Please draw the shelf that carries the packed parachute in an unmanned aeroplane. It bridges two upright plywood frames, each 6 mm thick, whose facing sides are at x 892 and x 1209; both can be slotted where you need it. The shelf's top is at z -38. On it is bonded a thin plastic tub with a flat bottom of about 161 x 141 mm, centred at x 1056. Pack and tub weigh about 0.64 kg, which is 25 N in a 4 g turn. The pilot chute's spring, held down by the hatch, presses on the pack with another 25 N. When the parachute opens, its pull goes into the fuselage elsewhere. The bay can get damp. Weight matters at this distance behind the wing. One per aircraft, 20 aircraft a year.

The load is light and the span is 317 mm, so a flat plank of 4 mm birch plywood serves. It is laser-cut, then varnished against damp.

It is 120 mm wide, narrower than the tub, whose flat bottom overhangs by about 10 mm on each side. Three 76 mm holes, 90 mm apart, take out more weight along the middle. Across the central hole 44 mm of width remain. The 50 N of pack, tub and spring, spread over the length of the tub's flat bottom, bend it with 2.96 N m, which gives 25 MPa. The grain of the outer plies must run along the span: that way 4 mm birch plywood takes about 65 MPa, across it only about 10.

Each end has two tabs, 30 mm wide at y ±35. They are 6 mm long, so they fill the frames' thickness and end flush. They set the height and hold the two frames parallel while the glue dries.

The part in CadQuery (millimetres):

```python
"""Parachute floor. x and y are the aircraft's; z 0 is the shelf's top, which lies at z -38 in the aircraft."""

import cadquery as cq

LIGHT_PLY = 4
PLY = 6
JOINT_X = 1215
REAR_FRAME_X = 886
TAB = 30
FLOOR_HALF = 60
FLOOR_TAB_Y = 35
LINER_X = 1056

length = JOINT_X - REAR_FRAME_X

plank = (
    cq.Workplane("XY", origin=((REAR_FRAME_X + JOINT_X) / 2, 0, 0))
    .rect(length - 2 * PLY, 2 * FLOOR_HALF)
    .extrude(-LIGHT_PLY)
    # Tabs that stand out from both ends
    .pushPoints([(0, -FLOOR_TAB_Y), (0, FLOOR_TAB_Y)])
    .rect(length, TAB)
    .extrude(-LIGHT_PLY)
    .copyWorkplane(cq.Workplane("XY", origin=(LINER_X, 0, 0)))
    .rarray(90, 1, 3, 1)
    .hole(2 * 38)
)

result = plank
```
